A fibre drawer is unlatched by pushing two small sliders toward its middle, then pulled out with the same fingers, up to 20 N each. Design the slider.

Datum: the neck's centre when latched, x outward; y back from the faceplate's front.

- It passes through a window in the 1.5 mm faceplate, x -6.7 to 4, 7.6 high, whose ends set its 2.7 mm of travel.
- A second hole, x -18.25 to -13.75 and 4 high, should stay hidden.
- The first adapter port begins at x -22.4 and must stay clear.
- Countersinks with screws, 6.3 mm across, lie at x 6, 13 mm above and below.
- Behind, a separate bolt sits on the neck: its pocket is 8.3 x 7.3 mm, its plate starts at y 5.5, and a 2.9 mm tapping screw comes through it on the neck's axis and reaches 7 mm into the neck.
- A spring, 2.8 mm inside diameter, presses on the neck's inner side at y 3.5 with up to 5 N.

8,000 a year, indoors.

PA6, injection moulded, gives neck, cover plate and grip in one piece. The neck is 8 x 7 mm, so it meets the window's ends after 2.7 mm and has 0.3 mm above and below, before coating. A tapered pip on its side centres the spring, and a 2.3 mm hole, 7.5 mm deep, takes the screw.

The front plate is 18 mm high and 2.2 mm thick, from x -19.5 to 7. It hides both holes in either position. Pushed in, it stops 0.2 mm short of the port.

The grip stands 13.5 mm in front of the faceplate, with a hollow of R16 on its outer side for the fingertip. A solid grip would sink as it cools, so it is a wall, 2 mm thick near the tip and 1.6 mm where the hollow is deepest, with two 1.5 mm fins and a 1.2 mm web. The mould parts at half height with 0.6 degrees of draft; a side pin cores the screw hole.

The front fin runs on outward as a lip in front of the finger, 1.5 mm thick, over the full height and 4 mm outward, to x 0. The grip's outer side leans 5 mm inward from foot to tip, so without the lip only friction pulls: at a coefficient of 0.5, 20 N takes about 44 N of sideways push even at the tip, and more further down. Between lip and plate are 9.5 mm. A fingertip 12 mm thick does not go right in, but bears on the lip's rounded edge at 52 degrees to the pull; with the same friction, an angle of 26.6 degrees, 20 N takes 20 x tan(52 - 26.6) = 9.5 N of sideways push. At the lip's root, 20 N x 4 mm on a section of 18 x 1.5 mm gives 12 MPa; moist PA6 yields at about 40 MPa.

The part in CadQuery (millimetres):

```python
"""Latch slider."""

import cadquery as cq

FRONT_T = 1.5  # faceplate
LATCH_H = 18
BLEND_R = 0.5
LATCH_PLAY = 0.3
DRAFT = 0.6
PLATE_IN, PLATE_OUT, PLATE_T, PLATE_BOW = -19.5, 7, 2.2, 0.8
GRIP_Y, GRIP_ROOT, GRIP_BACK, GRIP_TIP, GRIP_WALL, GRIP_R, ROOT_R = -13.5, 1, -2.7, -4, 2, 16, 4
LIP_X = 0  # the front fin runs on outward to here, as a lip for the finger to pull on
FIN_X, FIN_Y, FIN_T, FIN_BOW, WEB_T = -10, -8.5, 1.5, 3, 1.2
NECK_L, NECK_H, NECK_R, PILOT_D, PILOT_DEPTH = 8, 7, 1, 2.3, 7.5
BOLT_Y = 5.5
PIP_D, PIP_L = 2.4, 2.5  # on the neck, inside the spring
SPRING_Y = (FRONT_T + BOLT_Y) / 2

back, front, cap, h = -LATCH_PLAY, -LATCH_PLAY - PLATE_T, GRIP_Y + FIN_T, LATCH_H / 2

# A plate and a grip that is hollowed for a finger, drafted both ways from the parting line
outline = (
    cq.Workplane("XY")
    .polyline([
        (GRIP_ROOT, front), (PLATE_OUT, front), (PLATE_OUT, back), (PLATE_IN, back), (PLATE_IN, front), (GRIP_BACK, front),
        (GRIP_TIP - GRIP_WALL, cap), (FIN_X, cap), (FIN_X, GRIP_Y), (LIP_X, GRIP_Y), (LIP_X, cap), (GRIP_TIP, cap),
    ])
    .radiusArc((GRIP_ROOT, front), GRIP_R)
    .close()
)
root = cq.selectors.NearestToPointSelector((GRIP_ROOT, front, 0))
corners = cq.selectors.BoxSelector((FIN_X + FIN_BOW, GRIP_Y - 1, -1), (PLATE_OUT + 1, 0, 1))
profile = (
    cq.Sketch()
    .face(outline.val())
    .push([((FIN_X + GRIP_TIP) / 2, FIN_Y + FIN_T / 2)])
    .rect(GRIP_TIP - FIN_X, FIN_T)
    .reset()
    .clean()
    .vertices(corners - root)
    .fillet(BLEND_R)
    .reset()
    .vertices(root)
    .fillet(ROOT_R)
    .reset()
)
slider = cq.Workplane("XY").placeSketch(profile).extrude(h, taper=DRAFT)

# The plate's inner end and the grip's two fins are bowed
for x, bow, y0, y1 in ((PLATE_IN, PLATE_BOW, 0, front), (FIN_X, FIN_BOW, FIN_Y + FIN_T, GRIP_Y)):
    slider = slider.cut(
        cq.Workplane("XZ", origin=(0, y0, 0))
        .moveTo(x, 0)
        .radiusArc((x + bow, h), (bow**2 + h**2) / (2 * bow))
        .lineTo(x - 1, h)
        .lineTo(x - 1, 0)
        .close()
        .extrude(y0 - y1)
    )

# A web in the middle ties the fins to the plate
web = (
    cq.Workplane("XY")
    .polyline([
        (FIN_X - FIN_T, -PLATE_T), (FIN_X + FIN_T, FIN_Y + FIN_T), (FIN_X + FIN_T, GRIP_Y + FIN_T / 2),
        (GRIP_TIP - GRIP_WALL / 2, GRIP_Y + FIN_T / 2), (GRIP_BACK + GRIP_WALL / 2, -PLATE_T),
    ])
    .close()
    .extrude(WEB_T / 2)
)
slider = slider.union(web).mirror("XY", union=True)

# The neck runs in the faceplate's window and carries the bolt
neck = (
    cq.Workplane("XZ", origin=(0, BOLT_Y, 0))
    .rect(NECK_L, NECK_H)
    .extrude(BOLT_Y + PLATE_T / 2)
    .edges("|Y")
    .fillet(NECK_R)
    .faces(">Y")
    .edges()
    .chamfer(BLEND_R)
)
pilot = cq.Workplane("ZX", origin=(0, BOLT_Y, 0)).circle(PILOT_D / 2).extrude(-PILOT_DEPTH)
slider = slider.union(neck).cut(pilot)

# A pip centres the spring
pip = cq.Solid.makeCone(
    PIP_D / 2, PIP_D / 2 - LATCH_PLAY, PIP_L,
    pnt=cq.Vector(-NECK_L / 2, SPRING_Y, 0), dir=cq.Vector(-1, 0, 0),
)
result = slider.union(cq.Workplane(obj=pip))
```
